Two people lift the front of a 103 kg bomb-disposal robot over a sill by grips on its deck, one on each side.
- The deck is 3 mm aluminium sheet with two 6.6 mm holes, 158 mm apart, for each grip. Their undersides can be reached before the deck is fitted.
- The arm's plinth, 42 mm high, runs beside the whole length of each grip. Its side is 7.5 mm inboard of the line through the holes.
- A gloved hand needs 110 mm of straight grip and 50 mm of height above the deck, and above the plinth too, as the fingers close over it.
- If one person lifts alone, the grip takes about 600 N upward at its middle. It must not bend for good.
- It is used in rain and mud, gets knocked, and is washed down afterwards. Nothing on it may cut a glove.
- The yearly need is 80.

A bent rod does this in one piece. I take 10 mm stainless 304, because paint on a grip would soon wear off, and polish it.

The rod's middle line stands 97 mm above the deck, which leaves 92 mm under it, and 50 mm above the plinth's top. The plinth sets this height: a middle line at 62 mm would leave 57 mm above the deck, but only 15 mm above the plinth. That misses the 50 mm by 35, and gloved fingers couldn't close round the grip. Bends of 18 mm radius leave 122 mm straight between them. With 600 N at the middle and feet that I count as hinged, the legs take over 8.4 N m at the corners, so the middle sees 600 × 0.158 / 4 - 8.4 = 15.3 N m. Over 98 mm³ that is about 156 MPa, below the yield of roughly 205 MPa.

Both ends are tapped M6, 13 mm deep, for screws from under the deck. So nothing stands out beside the feet, and the deck needs only its two plain holes.

The model, in build123d:

```python
"""Handle."""

from build123d import *

HANDLE_L = 158
HANDLE_H = 97  # 50 of room above the plinth, which is 42 high
HANDLE_D = 10
HANDLE_R = 18
PITCH = {2.5: 0.45, 3: 0.5, 4: 0.7, 5: 0.8, 6: 1, 8: 1.25, 10: 1.5, 12: 1.75, 16: 2}
CORE = {2.5: 2.05, 3: 2.5, 4: 3.3, 5: 4.2, 6: 5, 8: 6.8, 10: 8.5, 12: 10.2, 16: 14}
Z = Vector(0, 0, 1)
LOW = (Align.CENTER, Align.CENTER, Align.MIN)
CUT = Mode.SUBTRACT


def drill(d, at, along, depth, mode=CUT):
    with Locations(*[Plane(p, z_dir=along).location for p in at]):
        Cylinder(d / 2, depth, align=LOW, mode=mode)


def tap(m, at, along, depth, blind=True):
    """Tapped holes; a blind one is drilled two pitches deeper."""
    drill(m, at, along, depth)
    if blind:
        drill(CORE[m], at, along, depth + 2 * PITCH[m])


def rod_along(d, corners, r):
    with BuildPart() as p:
        with BuildLine():
            FilletPolyline(*corners, radius=r)
        with BuildSketch(Plane(corners[0], z_dir=Vector(corners[1]) - Vector(corners[0]))):
            Circle(d / 2)
        sweep()
    return p.part


with BuildPart() as p:
    add(rod_along(HANDLE_D, [(0, 0, 0), (0, 0, HANDLE_H), (HANDLE_L, 0, HANDLE_H), (HANDLE_L, 0, 0)], HANDLE_R))
    tap(6, [(0, 0, 0), (HANDLE_L, 0, 0)], Z, 13)

result = p.part
```
